- Closes the oil-filled gear room of a robot's swing drive and carries the drive motor.
- Datum: the swing axis, on the frame's flat land; x points to the motor.
- The room reaches 108 mm round (0, 0), 93 round (185, 0) and 38 round (300, 0). An oil well lies at (105, 60).
- At (0, 0): a shaft seal, 140 × 160 × 10, round a fixed tube. Above it, a cable guide on four M6, on a 180 circle at 47° and every 90°.
- At (185, 0): the idler's pin, 12 mm, comes 9 above the land and pushes sideways with 3.8 kN.
- At (300, 0): the motor, 29 kg and 88 N m, with a 130 pilot and four M12 on a 200 circle, at 0° and every 90°.
- Dipstick M12×1.5 over the well; a filler as well.
- Gear centres must return after service.
- Make 600 a year.

Seal, pin and motor all have to stay in line with the gears, so one stiff plate holds all three. It is S235, 15 mm thick, laser-cut to a belt round two circles: 130 mm radius at the axis and 114 at the motor. That leaves 22 mm of land round the large gear and 8 mm outside the motor's outermost thread.

The thickness takes the 10 mm seal and gives the motor's M12 screws 15 mm of thread. The idler's pin sits in a blind bore, 10 deep from below, so 5 mm of steel stays above it and no oil gets out there. Besides the dipstick's and the filler's, which have captive seals, five threads do go through into the room: the cable guide's four M6 and the motor's M12 at (200, 0). Left dry they would let oil out, so their screws go in with a thread-locker that also seals.

Seal bore, motor pilot and two 10 mm dowel holes are bored in one set-up. The dowels bring the gear centres back after service. Ten M6 screws hold the plate on its sealant. The filler has its own M12×1.5 thread beside the dipstick's.

The model, in CadQuery:

```python
"""Gear cover."""

import math
import cadquery as cq


def ring(d, angles, centre=(0, 0)):
    return [(centre[0] + d / 2 * math.cos(math.radians(a)), centre[1] + d / 2 * math.sin(math.radians(a))) for a in angles]


def evenly(count, first=0):
    return [first + 360 * k / count for k in range(count)]


CLEAR = {3: 3.4, 4: 4.5, 5: 5.5, 6: 6.6, 8: 9, 10: 11, 12: 13.5, 16: 17.5, 24: 30}
LEAD_IN = 1
SLIP = 0.05
MAIN_MOTOR_PILOT, MAIN_MOTOR_CIRCLE = 130, 200
TUBE_SEAL = (140, 160, 10)
GEAR_LINE = 123
MODULE = 2.5
CENTRE_TEETH, IDLER_TEETH, PINION_TEETH = 80, 68, 24
IDLER_X = MODULE * (CENTRE_TEETH + IDLER_TEETH) / 2
PINION_X = IDLER_X + MODULE * (IDLER_TEETH + PINION_TEETH) / 2
GEAR_COVER_T = 15
SWING_MOTOR_TURN = 45
GEAR_COVER = [(0, 0, 130), (PINION_X, 0, 114)]
GEAR_COVER_SCREWS = [*ring(240, (100, 153, 207, 260)), (85, 112), (85, -112), (215, 108), (215, -108), (372, 72), (372, -72)]
ENTRY_SCREWS = (180, evenly(4, -100 - GEAR_LINE))
GEAR_COVER_DOWELS = [(170, 106), (345, -88)]
SWING_FILLER = (140, 60)
OIL_WELL = (105, 60)


def belt(circles):
    """The outline drawn round two circles (u, v, radius) on the x axis."""
    (u0, _, r0), (u1, _, r1) = circles
    c = (r0 - r1) / (u1 - u0)
    s = math.sqrt(1 - c**2)
    return (
        cq.Workplane("XY")
        .moveTo(u0 + r0 * c, -r0 * s)
        .lineTo(u1 + r1 * c, -r1 * s)
        .threePointArc((u1 + r1, 0), (u1 + r1 * c, r1 * s))
        .lineTo(u0 + r0 * c, r0 * s)
        .threePointArc((u0 - r0, 0), (u0 + r0 * c, -r0 * s))
        .close()
    )


def fit_bores(part, points, d):
    """Through bores with a lead-in at the top."""
    return part.faces(">Z").workplane(origin=(0, 0, 0)).pushPoints(points).cskHole(d, d + 2 * LEAD_IN, 90)


def holes(part, points, d):
    return part.faces(">Z").workplane(origin=(0, 0, 0)).pushPoints(points).hole(d)


cover = belt(GEAR_COVER).extrude(GEAR_COVER_T)
cover = holes(cover, GEAR_COVER_SCREWS, CLEAR[6])

# Seats for the tube seal, the motor pilot and the dowels
cover = fit_bores(cover, [(0, 0)], TUBE_SEAL[1])
cover = fit_bores(cover, [(PINION_X, 0)], MAIN_MOTOR_PILOT + SLIP)
cover = fit_bores(cover, GEAR_COVER_DOWELS, 10 + SLIP)

# Idler seat, blind from below
cover = cover.faces("<Z").workplane(origin=(IDLER_X, 0, 0)).cskHole(12, 12 + 2 * LEAD_IN, 90, depth=10)

# Threads
cover = holes(cover, ring(MAIN_MOTOR_CIRCLE, evenly(4, 45 + SWING_MOTOR_TURN), (PINION_X, 0)), 12)
cover = holes(cover, ring(*ENTRY_SCREWS), 6)
cover = holes(cover, [SWING_FILLER, OIL_WELL], 12)

result = cover
```
